The removable cargo box of a delivery van has a welded aluminium frame. This crosspiece joins its two long sides, under the floor, at both ends and under the roof.

- The side members are 40 mm square, with 917 mm between their inner faces. The roof sheet lies flat over sides and crosspieces alike. The floor sheet lies on the crosspieces, between the sides, with its underside level with the sides' tops.
- Under the floor, two lengthwise runners support it from 268 to 340 mm on either side of the middle. Their tops lie level with the side members' undersides. They rest on the van's deck, a 1.5 mm sheet on frame members up to 800 mm apart, and can sag between these.
- Cargo: 500 kg spread over a floor 2.1 m long, with crosspieces up to 340 mm apart. Count 2.5 g for potholes.
- Mass matters, as the box sits high.
- One design should serve all twelve places: 3,600 a year.

The roof must lie flat over everything, and under the floor the crosspiece fills the height from runners to sheet, so it is as high as its neighbours: 40 mm square tube, 917 mm long. It is simply sawn to length, with no holes or end shapes, so one piece fits floor, ends and roof, any way round.

The worst one is under the floor. It carries 12.3 kN x 340 / 2,117 = 2.0 kN, or 2.2 N/mm. Between the runners it spans 536 mm, but they can sag, so the sides alone are counted on to hold it, 917 mm apart. It then bends with at most 2.2 x 917² / 8 = 231 N m. With a 2 mm wall that is about 65 MPa at its middle, where no weld has softened the 6063-T6. At the runners' welds, 268 mm from the middle, it is about 43 MPa, low enough for metal that has lost strength beside its welds. A tube of 20 x 1.5 mm would see over 350 MPa at its middle, more than the alloy bears, and would need packing to reach the floor.

Aluminium is chosen for the mass, and because the frame it is welded to is aluminium.

The model, in FreeCAD:

```python
"""Box bearer: the crosspiece, drawn along z from one end, not from its middle."""

import FreeCAD as App
import Part
from FreeCAD import Vector

WIDTH = 1000
SKIN = 1.5
BAR, BAR_WALL, BAR_R = 40, 2, 3
BAR_Y = WIDTH / 2 - SKIN - BAR / 2


def rounded_bar(length, size, r):
    box = Part.makeBox(size, size, length, Vector(-size / 2, -size / 2, 0))
    corners = [e for e in box.Edges if abs(e.Vertexes[0].Z - e.Vertexes[1].Z) > length / 2]
    return box.makeFillet(r, corners)


def square_tube(length, size, wall, r):
    return rounded_bar(length, size, r).cut(rounded_bar(length, size - 2 * wall, r - wall))


BEARER_L = 2 * BAR_Y - BAR
length = BEARER_L

result = square_tube(length, BAR, BAR_WALL, BAR_R)
Part.show(result)
```
